Close the open side of a small electronics case on a drone, and clamp the circuit board inside it. 20 a year.

Datum: in the plane of the case's rim, below the middle of its long side, at the bottom edge; y along, z up, depth into the case. The rim is 44 mm long, 33 mm high at its ends and 40 mm at a rounded ridge, with walls 1.6 mm thick. The lid may stand out 2 mm.

The board's face is 8.2 mm deep. Its four M2 holes are at y = ±10, z = 6.5 and 26.5, with M2 threads from 9.8 to 13.8 mm deep. At z = 16.5 are two sockets: GPS at y = 6.5, and USB at y = -6.5, for plugs with grips up to 8.5 x 10.6 or 6.5 x 12.35 mm. At y = 24, z = 16.5, fingers must reach a plug. Dry, handling loads only.

One set of screws does both jobs. Four tubes reach 8.2 mm down from the lid and press the board onto the threads behind it, so the board needs no screws of its own.

The screw heads sit in cups, sunk 3.4 mm from the outer face. From there an M2 x 12 screw ends exactly at the bottom of the 4 mm thread.

The plate is 1.6 mm thick and follows the case's outline. A lip inside the walls, with 0.3 mm of play and a chamfered edge, finds the opening by itself.

The USB window is 9.5 x 13.5 mm, which passes both kinds of grip. The GPS window is 7.5 x 12 mm. A scallop of 9 mm radius at the end gives the fingers room.

It is printed in PETG, outer face on the bed, with lip and tubes upright.

CAD program (OpenSCAD, mm):

```openscad
// Controller lid. The case's rim lies at x = 7.9, and depth into the case runs toward -x; y and z are the brief's.

$fn = 96;
eps = 0.001;

M2 = 2;
M2_CLEAR = 2.4;
LEAD_IN = 0.4;
PLAY = 0.3;  // between a printed piece and what goes into it
CASE_L = 44;
CASE_W = 19;
CASE_EAVES = 33;
CASE_RIDGE = 41;
CASE_WALL = 1.6;
FC_T = 1.6;
FC_BOSS_H = 7.6;
FC_X = FC_BOSS_H - CASE_W / 2;
FC_Z = 16.5;
FC_HOLES = [for (sy = [-1, 1], sz = [-1, 1]) [sy * 10, FC_Z + sz * 10]];  // standard 20 mm square, M2
FC_GPS_PORT = [6.5, FC_Z];
FC_USB_PORT = [-6.5, FC_Z];
FC_WINDOW = [7.5, 12, 1];
USB_WINDOW = [9.5, 13.5, 1.5];  // passes the USB-IF overmoulds, 8.5 x 10.6 and 6.5 x 12.35
SCALLOP_Y = 24;  // finger room on the lid's side of the plug at the case's end
SCALLOP_R = 9;
CASE_SCREW_SINK = 3.4;

rim = CASE_W / 2 - CASE_WALL;

// The gabled side of the flight controller's case, on y and z.
module case_outline(inset) {
    half = CASE_L / 2 - inset;
    rise = (CASE_RIDGE - CASE_EAVES) / (CASE_L / 2);
    ridge = CASE_RIDGE - inset * norm([1, rise]);
    r = CASE_L / 3 - inset;
    slope = atan(rise);
    steps = 24;
    polygon(concat(
        [[-half, inset], [half, inset], [half, ridge - half * rise]],
        [for (i = [0:steps])
            let (a = 90 - slope + 2 * slope * i / steps)
            [r * cos(a), ridge - r * norm([1, rise]) + r * sin(a)]],
        [[-half, ridge - half * rise]]
    ));
}

module lip() {
    inset = CASE_WALL + PLAY;
    difference() {
        hull() {
            translate([0, 0, rim - CASE_WALL])
                linear_extrude(height = eps) case_outline(inset + LEAD_IN);
            translate([0, 0, rim - CASE_WALL + LEAD_IN])
                linear_extrude(height = CASE_WALL - LEAD_IN + eps) case_outline(inset);
        }
        translate([0, 0, rim - CASE_WALL - 1])
            linear_extrude(height = CASE_WALL + 2) case_outline(2 * CASE_WALL);
    }
}

module window(size) {
    offset(r = size[2])
        square([size[0] - 2 * size[2], size[1] - 2 * size[2]], center = true);
}

// Drawn on y and z, and extruded along x
rotate([90, 0, 90])
difference() {
    union() {
        translate([0, 0, rim])
            linear_extrude(height = CASE_WALL) case_outline(0);
        lip();
        for (p = FC_HOLES) {
            // tubes that press the board onto the case's bosses
            translate([p[0], p[1], FC_X + FC_T])
                cylinder(r = M2_CLEAR / 2 + 1.3, h = rim - FC_X - FC_T + eps);
            // cups for the screws' heads
            translate([p[0], p[1], rim - CASE_SCREW_SINK])
                cylinder(r = M2 + 1.5, h = CASE_SCREW_SINK + eps);
        }
    }
    for (p = FC_HOLES) translate(p) {
        cylinder(r = M2_CLEAR / 2, h = 2 * CASE_W, center = true);
        translate([0, 0, CASE_W / 2 - CASE_SCREW_SINK])
            cylinder(r = M2 + 0.2, h = CASE_SCREW_SINK + 1);
    }
    linear_extrude(height = 2 * CASE_W, center = true) {
        translate(FC_GPS_PORT) window(FC_WINDOW);
        translate(FC_USB_PORT) window(USB_WINDOW);
        translate([SCALLOP_Y, FC_Z]) circle(r = SCALLOP_R);
    }
}
```
